- Holds the shape of a tapered wing panel 680 mm from the aircraft's centreline, and passes the skins' load to the main tube.
- Section there: NACA 3415, chord 303 mm, shrinking 0.1 mm per mm outboard. Skins are 1 mm thick with a 0.15 mm bond line.
- Datum: leading edge; y aft, z up.
- Main tube: 30 mm diameter at y 85, z 7. It ends 686 mm from the centreline.
- Stringers, 6 × 6 mm, against the skins: upper at 11, 25, 39, 51 and 63 % of the chord, lower at 14, 40 and 58 %.
- A nose strip fills the section back to y = 8.
- Servo and lamp leads pass through near y = 120 to 145.
- Load: 57 N of lift at 4 g.
- Two an aircraft, 40 a year.

This is a flat profile with many accurate notches, so I cut it by laser from 4 mm plywood, which bonds well to tube, spruce and skin. The outline lies 1.15 mm inside the section, for skin and glue. It is drawn for the outboard face, where the chord is smaller, so no edge lifts the skin. At 4 mm thick the rib ends 2 mm inside the end of the tube.

The tube's hole is 30.2 mm. Eight notches, 6.6 mm wide and about 6 mm deep, let the stringers lie level with the rib's edge.

Two windows, ahead of and behind the tube, save weight, and the rear one passes the leads. They stay clear of the notches. The rib starts just behind the nose strip and stops 22 mm short of the trailing edge, where the section gets too thin to be worth filling.

The part in FreeCAD (millimetres):

```python
"""Rib 3."""

import math
import FreeCAD as App
import Part
from FreeCAD import Vector

GLUE = 0.15  # bond line
SLOT_PLAY = 0.2  # tube in its hole
HALF_SPAN, ROOT_CHORD, TIP_CHORD = 1650, 330, 210
WING_FOIL = (0.15, 0.03)  # thickness and camber, NACA 3415
SKIN = 1
TRAILING_EDGE = 1.1  # half its thickness
BOOM_X, BOOM_HALF = 388, 16
PANEL_ROOT = BOOM_X + BOOM_HALF
SWEEP = math.degrees(math.atan((ROOT_CHORD - TIP_CHORD) / (HALF_SPAN - PANEL_ROOT)))  # of the trailing edge and the aileron hinge
SPAR = (85, 7)  # y and z of the tube
JOINER = (30, 2.4)
AILERON_X = (850, 1550)
RIBS = [(PANEL_ROOT, 6), (500, 4), (680, 4), (AILERON_X[0] - 4, 4), (1040, 4), (1230, 4), (1400, 4), (AILERON_X[1], 4)]  # inboard face, thickness
STRINGER, STRINGER_NOTCH, NOSE_STRIP_Y = 6, 6.6, (1.4, 3.4, 8)  # the last: stations of the nose strips' corners
PANEL_STRINGERS = ((11, 25, 39, 51, 63), (14, 40, 58))
UP = Vector(0, 0, 1)


def cos(degrees):
    return math.cos(math.radians(degrees))


def tan(degrees):
    return math.tan(math.radians(degrees))


TOP, BOTTOM = FACES = (1, -1)


def chord_at(x):
    return ROOT_CHORD - max(abs(x) - PANEL_ROOT, 0) * tan(SWEEP)


def foil_height(chord, y, face):
    """Height of the upper or lower surface of a four-digit NACA section with a blunt trailing edge."""
    f = y / chord
    half = 5 * WING_FOIL[0] * chord * (0.2969 * f**0.5 - 0.126 * f - 0.3516 * f**2 + 0.2843 * f**3 - 0.1036 * f**4) + TRAILING_EDGE * f
    camber = WING_FOIL[1] * chord * ((0.8 * f - f * f) / 0.16 if f < 0.4 else (0.2 + 0.8 * f - f * f) / 0.36)
    return camber + face * half


def foil_curve(chord, face, inset):
    """One surface from the nose almost to the trailing edge in the XY plane, drawn in by inset."""
    points, count = [Vector(inset, 0, 0)], 18
    for k in range(1, count + 1):
        y = chord * (1 - cos(90 * k / count))
        along = Vector(0.02, foil_height(chord, y + 0.01, face) - foil_height(chord, y - 0.01, face), 0).normalize()
        shift = along.cross(UP) * (face * inset) if k < count else Vector(0, -face * inset / along.x, 0)
        points.append(Vector(y, foil_height(chord, y, face), 0) + shift)
    curve = Part.BSplineCurve()
    curve.interpolate(Points=points, Parameters=[float(k) for k in range(count + 1)])
    return curve.toShape(0, 0.96 * count)  # the skins meet ahead of the trailing edge


def foil_face(chord, inset):
    lower, upper = (foil_curve(chord, face, inset) for face in (BOTTOM, TOP))
    rear = Part.makeLine(lower.valueAt(lower.LastParameter), upper.valueAt(upper.LastParameter))
    return Part.Face(Part.Wire([lower, rear, upper]))


def stringer_notches(x, thick, shares):
    chord, notches = chord_at(x), []
    for face, row in zip(FACES, shares):
        for share in row:
            y = share / 100 * chord
            along = Vector(0.2, foil_height(chord, y + 0.1, face) - foil_height(chord, y - 0.1, face), 0)
            out = UP.cross(along).normalize() * face
            middle = Vector(y, foil_height(chord, y, face), 0) - out * (SKIN + GLUE + STRINGER / 2)
            notch = Part.makeBox(STRINGER + 1, STRINGER_NOTCH, thick + 2, Vector(-(STRINGER + 1) / 2, -STRINGER_NOTCH / 2, -1))
            notch.rotate(Vector(0, 0, 0), UP, math.degrees(math.atan2(out.y, out.x)))
            notch.translate(middle + out * 0.4)
            notches.append(notch)
    return notches


def lightening(chord, thick, front, rear):
    """A window in a rib, which also passes the leads; it keeps clear of the stringers."""
    depth = SKIN + STRINGER + 3.5
    corners = [Vector(y, foil_height(chord, y, face) - face * depth, -1) for y, face in ((front, BOTTOM), (rear, BOTTOM), (rear, TOP), (front, TOP))]
    window = Part.Face(Part.makePolygon(corners + corners[:1])).extrude(Vector(0, 0, thick + 2))
    return window.makeFillet(3, [e for e in window.Edges if e.BoundBox.ZLength > 1])


def rib(x, thick, end, stringers, spar):
    """A plywood rib that lies flat: x along the chord, y up."""
    chord = chord_at(x + thick)
    front = NOSE_STRIP_Y[-1] + 0.1
    part = foil_face(chord, SKIN + GLUE).extrude(Vector(0, 0, thick))
    # what lies between the nose strip and end
    part = part.common(Part.makeBox(end - front, 100, thick + 2, Vector(front, -50, -1)))
    cuts = stringer_notches(x + thick / 2, thick, stringers)
    cuts.append(Part.makeCylinder((spar + SLOT_PLAY) / 2, thick + 2, Vector(SPAR[0], SPAR[1], -1)))
    cuts.append(lightening(chord, thick, 26, 58))
    cuts.append(lightening(chord, thick, 110, min(end - 12, 0.64 * chord)))
    return part.cut(cuts)


number = 3

x, thick = RIBS[number - 1]
chord = chord_at(x + thick)
end = chord - 22

result = rib(x, thick, end, PANEL_STRINGERS, JOINER[0])
Part.show(result)
```
